This panel closes the rear belly of a drone and comes off whenever the rear wings are removed. Measure x aft from the seam with the panel ahead, whose edge stops 0.4 short of that seam.

The opening runs to x 445 and is 194 wide, with 4 mm corners at the rear. Its flat aluminium rail lies 1.2 inside the outer surface and has M3 nuts at x 19 and 431, 87 either side of the centreline. Two stiffening strips will be bonded to the inside, 62 off centre.

In flight the air can pull with 0.4 kPa. The belly is shaded, but reckon with 50 °C after assembly at 20 °C. The outside should be flush. Yearly need: 60.

A flat cover with four holes needs no tool, so it is laser-cut from ASA sheet and painted. The sheet is 1.2 mm, which brings it flush when it lies on the rail.

The suction adds up to 0.4 kPa × 0.086 m² = 34 N, under 9 N a screw.

Heat matters more. Over the 412 mm between screw rows, ASA outgrows the aluminium rail by 412 × 71e-6 × 30 = 0.9 mm. Round holes of 3.4 mm would leave only 0.4 mm of play. The holes are therefore slots, 4.4 × 3.4 mm, lying fore and aft, which give 1.4 mm. A gap of 0.4 mm is kept all round, and the corners have a radius of 4 mm, which at the rear follows the opening.

The model, in build123d:

```python
"""Tail panel."""

import math
from build123d import *

LEFT = -1
RIGHT = 1
M3_CLEAR = 3.4
LENGTH = 1843
SHELL = 1.2
SHOULDER_X = 238
BELLY_Z = [(0, 242), (44, 211.5), (536, 178), (1335, 178), (LENGTH, 189)]
BELLY_Y = [(0, 105), (44, 90), (SHOULDER_X, 102), (536, 107), (LENGTH, 107)]
PANEL_SEAMS = [55, 204, 536, 738, 1045, 1335, 1780]
PANEL_MARGIN, PANEL_GAP = 10, 0.4
PANEL_ROWS = [(65, 70), (129, 76), (194, 82), (214, 74), (527, 84), (751, 84), (888, 87), (1027, 87), (1064, 87), (1189, 87), (1316, 87), (1354, 87), (1766, 87)]
MIDDLE_SCREWS = [65, 194, 751, 1027, 1064, 1316]
LATCH_ROWS = [(546, 76), (723, 76)]
PANEL_SCREWS = [(x, side * y) for x, y in PANEL_ROWS for side in (LEFT, RIGHT)] + [(x, 0) for x in MIDDLE_SCREWS]
LATCHES = [(x, side * y) for x, y in LATCH_ROWS for side in (LEFT, RIGHT)]
STIFFENERS = {1: (210, 518), 5: (1353, 1772)}  # the two long panels, and the ends of the strips bonded inside them
PANEL_SLOT = 4.4
BALL_AT = (630, 0, 141)
BALL_R = 62


def along(table, x, column=1):
    """Straight interpolation in a table of rows that start with their place."""
    a, b = next(((a, b) for a, b in zip(table, table[1:]) if x <= b[0]), table[-2:])
    return a[column] + (b[column] - a[column]) * (x - a[0]) / (b[0] - a[0])


def both_sides(half):
    """The whole outline from the points (x, y) of its upper half, front to back."""
    return [(x, -y) for x, y in half] + list(half)[::-1]


def belly_strip(x0, x1, margin):
    """Half outline (x, y) of a strip of the belly that keeps a margin to its edges."""
    return [(x, along(BELLY_Y, x) - margin) for x in (x0, *(x for x, _ in BELLY_Y if x0 + 2 < x < x1 - 2), x1)]


def laid_flat(points, x0):
    """Points of one plane of the belly, measured along that plane from x0."""
    stretch = math.hypot(1, along(BELLY_Z, x0 + 1) - along(BELLY_Z, x0))
    return [((x - x0) * stretch, y) for x, y in points]


index = 5

x0, x1 = PANEL_SEAMS[index:index + 2]
with BuildPart() as panel:
    with BuildSketch() as outline:
        Polygon(*both_sides(laid_flat(belly_strip(x0 + PANEL_GAP, x1 - PANEL_GAP, PANEL_MARGIN + PANEL_GAP), x0)), align=None)
        fillet(outline.vertices().group_by(Axis.X)[0] + outline.vertices().group_by(Axis.X)[-1], 4)
        with Locations(*laid_flat([p for p in PANEL_SCREWS + LATCHES if x0 < p[0] < x1], x0)):
            if index in STIFFENERS:
                SlotOverall(PANEL_SLOT, M3_CLEAR, mode=Mode.SUBTRACT)
            else:
                Circle(M3_CLEAR / 2, mode=Mode.SUBTRACT)
        if x0 < BALL_AT[0] < x1:
            with Locations((BALL_AT[0] - x0, 0)):
                Circle(BALL_R + 2, mode=Mode.SUBTRACT)
    extrude(amount=SHELL)

result = panel.part
```
